Two sheet-metal legs hold a connector panel above a motor, and they sway. Design the piece that ties them together at the rear.

The legs' inner faces are 116 mm apart. Heights are from the arm's seam, x from the motor's axis. Each leg has clearance holes for M3 at x −35, heights 32 and 142, and once the legs stand a screwdriver reaches these only from outside. The panel, at height 175, is pushed sideways with about 50 N.

The motor reaches back to x −30 and up to height 87. A bundle of hoses and wires, 25 mm thick, comes down from the panel in front of this piece and has to pass to its rear side. There it is clamped by one M4 screw at height 41, 22.5 mm right of centre. 300 robots a year, one in each.

Sway means the pair of legs leans over like a parallelogram, so the tie must be a frame with stiff corners and not a single bar. I use a channel: a web at x −48 across the full 116 mm, and two flanges 20 mm long that lie flat on the legs. It is 130 mm high, which puts the screws 110 mm apart on each side.

A window 84 mm high and 72 mm wide lets the bundle through to the rear. What remains is a 28 mm bar below, an 18 mm bar above and 22 mm at each side. The lower bar is the deeper one because it carries the clamp.

Screws come from outside, so the flanges have holes for M3 clinch nuts, and the web one for M4. It is 2 mm mild steel, laser cut, bent twice and zinc plated.

CAD program (OpenSCAD, mm):

```openscad
// Leg brace. A channel that closes the legs' rear edges into a box, against sway; its lower bar carries the loom's clamp.

$fn = 96;
eps = 0.01;

LEG_T = 2;
LEG_Y = 58;
LEG_FROM = -48;
BRACE_Z = [22, 152];
BRACE_FLANGE = 20;
BRACE_WINDOW = [50, 134, 72];  // from and to height, width
BRACE_SCREWS = [[-35, 32], [-35, 142]];  // (x, z)
CLAMP_D = 25;
CLAMP_REACH = 10;
CLAMP_ASIDE = CLAMP_D / 2 + CLAMP_REACH;
ARM_CLAMP_HOLE = [41, -CLAMP_ASIDE];  // low behind the elbow's motor, to leave the loom length to twist
ARM_CLAMP_HOLE_D = 5.4;  // M4 clinch nut
CLINCH_HOLE = 4.2;  // M3 clinch nut

front = LEG_FROM + BRACE_FLANGE;
inner = LEG_FROM + LEG_T;
half = LEG_Y - LEG_T;

// A face that looks to the rear; its points are (height, y).
module back(x) {
    translate([x, 0, 0]) rotate([0, -90, 0]) children();
}

// A round-cornered rectangle along x.
module strip(x0, x1, width, radius) {
    translate([(x0 + x1) / 2, 0])
        offset(r = radius)
            square([x1 - x0 - 2 * radius, width - 2 * radius], center = true);
}

// A rectangle from x0 to x1 with its two rear corners rounded.
module round_backed(x0, x1, half_width, radius) {
    hull() {
        for (side = [1, -1])
            translate([x0 + radius, side * (half_width - radius)]) circle(radius);
        translate([x1 - 1, -half_width]) square([1, 2 * half_width]);
    }
}

module channel() {
    translate([0, 0, BRACE_Z[0]])
        linear_extrude(BRACE_Z[1] - BRACE_Z[0])
            difference() {
                round_backed(LEG_FROM, front, LEG_Y, 2 * LEG_T);
                round_backed(inner, front + 1, half, LEG_T);
            }
}

difference() {
    channel();

    // window and the loom clamp's hole
    back(LEG_FROM)
        translate([0, 0, -LEG_T - eps])
            linear_extrude(LEG_T + 2 * eps) {
                strip(BRACE_WINDOW[0], BRACE_WINDOW[1], BRACE_WINDOW[2], 10);
                translate(ARM_CLAMP_HOLE) circle(d = ARM_CLAMP_HOLE_D);
            }

    // screw holes, through both flanges
    for (p = BRACE_SCREWS)
        translate([p[0], 0, p[1]])
            rotate([90, 0, 0])
                cylinder(d = CLINCH_HOLE, h = 2 * LEG_Y + 2 * eps, center = true);
}
```
